Cover wanted for the heel of a robot hand, below the little finger, where a bearing lug and its cords would otherwise lie open. x across, y to the back, z to the fingertips, from the wrist's centre; mm.

- The palm block ends at x = 23, between y = -19 and 17.8, with a back cover out to y = 20.
- The lug reaches x = 32.5, y = ±15. Its outer face has holes for two 2.2 mm screws, at y = ±9.5, z = 40. Between them a boss for the cords' pin stands out to x = 34, over y = ±3.3 and up to z = 37.3.
- A side rail begins above, at z = 67.
- The hand bends 70° each way about y = 0, z = 22; the wrist's yoke then comes up to z = 34.
- It carries no load but knocks and handling.
- Dry rooms, 20 a year.

This is a shell and nothing more, so I give it 2 mm walls and leave both ends open. Its section grows from x = 36.5 at the bottom to 43.5 at the top, like the heel of a hand, with outer corners of 7 mm. Front and back lie at y = ±20 over most of its height, flush with the back cover.

The bottom edge, at z = 36, stays 2 mm above the yoke's highest reach. The top, at 66.6, leaves 0.4 to the rail, and the open side 0.2 to the palm block.

The lug sets how far the section may draw in at the bottom edge. With its back at y = 17.4, the inside of the back corner would run 0.5 mm into the lug's edge at x = 32.5, y = 15. So the back lies at 18.4 there, as far out as the front, which leaves 0.3 mm at both corners.

Two short bosses inside stand on the lug's outer face. The screws go in from the side, and their heads sink into 4.6 mm recesses, with 3.5 mm of boss under each.

At 20 a year no mould pays for a curved shell like this. It is laser-sintered in PA12 and dyed, with no machining.

The model, in build123d:

```python
"""Palm heel."""

from build123d import *

PLAY = 0.2  # between printed faces that sit together
CLEAR = {2: 2.3, 2.2: 2.5, 2.9: 3.2, 3: 3.4, 4: 4.5, 5: 5.5}  # clearance holes
LUG_X = (23.4, 32.5)
CARPAL_RIGHT = 23
HEEL_ROWS = ((36, 36.5, -18.4, 18.4), (44, 40.5, -20, 20), (54, 43, -20, 20), (66.6, 43.5, -20, 20))  # z, side, front, back
HEEL_SCREWS, HEEL_SCREW_Z, HEEL_SEAT = (-9.5, 9.5), 40, 36
CUT = Mode.SUBTRACT
STANDING = (Align.CENTER, Align.CENTER, Align.MIN)
X = Vector(1, 0, 0)


def outline(plane, corners):
    """A sketch through corners (u, v), or (u, v, radius) where they are rounded."""
    turn = sum(a[0] * b[1] - a[1] * b[0] for a, b in zip(corners, [*corners[1:], corners[0]]))
    with BuildSketch(plane) as sketch:
        Polygon(*[c[:2] for c in corners][::1 if turn > 0 else -1], align=None)
        for u, v, radius in (c for c in corners if len(c) == 3):
            fillet(sketch.vertices().sort_by_distance((u, v, 0))[0], radius)
    return sketch.sketch


def boss(d, at, way, length, mode=Mode.ADD):
    with Locations(Plane(at, z_dir=way)):
        Cylinder(d / 2, length, align=STANDING, mode=mode)


def bore(d, at, way, depth):
    boss(d, at, way, depth, CUT)


with BuildPart() as heel:
    for wall, mode in ((0, Mode.ADD), (2, CUT)):
        loft([outline(Plane.XY.offset(z), [(0, front + wall), (x - wall, front + wall, 7 - wall), (x - wall, back - wall, 7 - wall), (0, back - wall)]) for z, x, front, back in HEEL_ROWS], mode=mode)
    split(bisect_by=Plane.YZ.offset(CARPAL_RIGHT + PLAY))
    for y in HEEL_SCREWS:
        boss(6, (LUG_X[1], y, HEEL_SCREW_Z), X, 4.5)
        bore(CLEAR[2.2], (LUG_X[1], y, HEEL_SCREW_Z), X, 9)
        bore(4.6, (HEEL_SEAT, y, HEEL_SCREW_Z), X, 9)

result = heel.part
```
